Patients should be able to call a ward robot by its name. The name has five letters and sits high on the left of its chest.

What the plate must do:
- carry five capital letters about 10 mm high, which are applied to it afterwards, and which can be read from 2 m;
- mount on the flat chest panel, which is white ABS, without any screw showing;
- stay within a free field of 90 x 50 mm between the chest's screw heads;
- survive daily wiping with disinfectant.

It carries no load. One is made a year.

Five letters 10 mm high take roughly 45 mm in a row. A plate of 56 x 20 mm leaves about 5 mm all round them and sits easily inside the free field.

I make it of ABS because the chest is ABS. Solvent cement then holds it over its whole back, so no screws show and no gap is left for disinfectant to creep into. It is cut on the laser from 3 mm sheet, as a plain rectangle. The face stays flat and unbroken for the lettering, and there are no holes or grooves to clean.

The model, in CadQuery:

```python
"""Name plate."""

import cadquery as cq

NAME_PLATE = (56, 20, 3)

width = NAME_PLATE[0]
height = NAME_PLATE[1]
thickness = NAME_PLATE[2]

result = cq.Workplane("XY").rect(width, height).extrude(thickness)
```
